A cam pushes a roller, and a pair of links passes the push on to a crank. The job is one link; both are alike and lie on either side of roller and crank.

- Pins: 9.95 mm, hardened, at the roller and at the crank, 88.7 mm apart.
- Space at the roller: 5.5 mm between the roller's side and the next plate.
- The roller has a radius of 14 mm; the link must not stand out beyond it toward the cam.
- Load: the cam presses with up to 2.7 kN, so about 1.35 kN a link, in compression.
- The link swings by less than 45 degrees at each stroke, for 10,000 strokes, indoors.
- 4,000 links a year.

At 1.35 kN this is a lightly loaded strut, and mild steel is enough. I take 5 mm S235, which leaves 0.25 mm at each side in the 5.5 mm gap.

The eyes have an 11 mm radius round 10 mm holes, inside the roller's 14 mm. That leaves 2 x 6 x 5 = 60 mm² beside each pin, or 23 MPa. The pin presses on its hole with 27 MPa, which is modest for a slow swing on a hardened pin. Straight sides join the eyes at full width; over 88.7 mm such a strip is far from buckling.

The outline is laser-cut. Both eyes are reamed in one jig, because the two links share the load only if their centres agree. The holes are plugged during zinc plating so that they keep their running fit of 0.05 mm.

The part in CadQuery (millimetres):

```python
"""Drive link."""

import math
import cadquery as cq


def polar(radius, angle, centre=(0, 0)):
    return (centre[0] + radius * math.cos(math.radians(angle)), centre[1] + radius * math.sin(math.radians(angle)))


def heading(a, b):
    return math.degrees(math.atan2(b[1] - a[1], b[0] - a[0]))


def knee(a, from_a, b, from_b, side):
    """The place at given distances from a and b: left (1) or right (-1) of the line from a to b."""
    span = math.dist(a, b)
    return polar(from_a, heading(a, b) + side * math.degrees(math.acos((from_a**2 + span**2 - from_b**2) / (2 * from_a * span))), a)


MAIN = (165, 122)
LINK_T = 5
PIN_D = 10
EYE_R = 11
ARM_R = 50
ARM_ANGLE = 22
ARM_PIN = polar(ARM_R, ARM_ANGLE, MAIN)
CAM = (236, 263)
CAM_BASE = 22
ROLLER_R = 14
ROCKER, ROCKER_L = (168, 209), 68
ROLLER = knee(ROCKER, ROCKER_L, CAM, CAM_BASE + ROLLER_R + 0.5, -1)
DRIVE_LINK = math.dist(ROLLER, ARM_PIN)
HUB = (0, 0)

length = DRIVE_LINK
thickness = LINK_T
hole = PIN_D
eye = EYE_R

result = (
    cq.Workplane("XY")
    .center(length / 2, 0)
    .slot2D(length + 2 * eye, 2 * eye)
    .extrude(thickness)
    .faces(">Z")
    .workplane(origin=(0, 0, 0))
    .pushPoints([HUB, (length, 0)])
    .hole(hole)
)
```
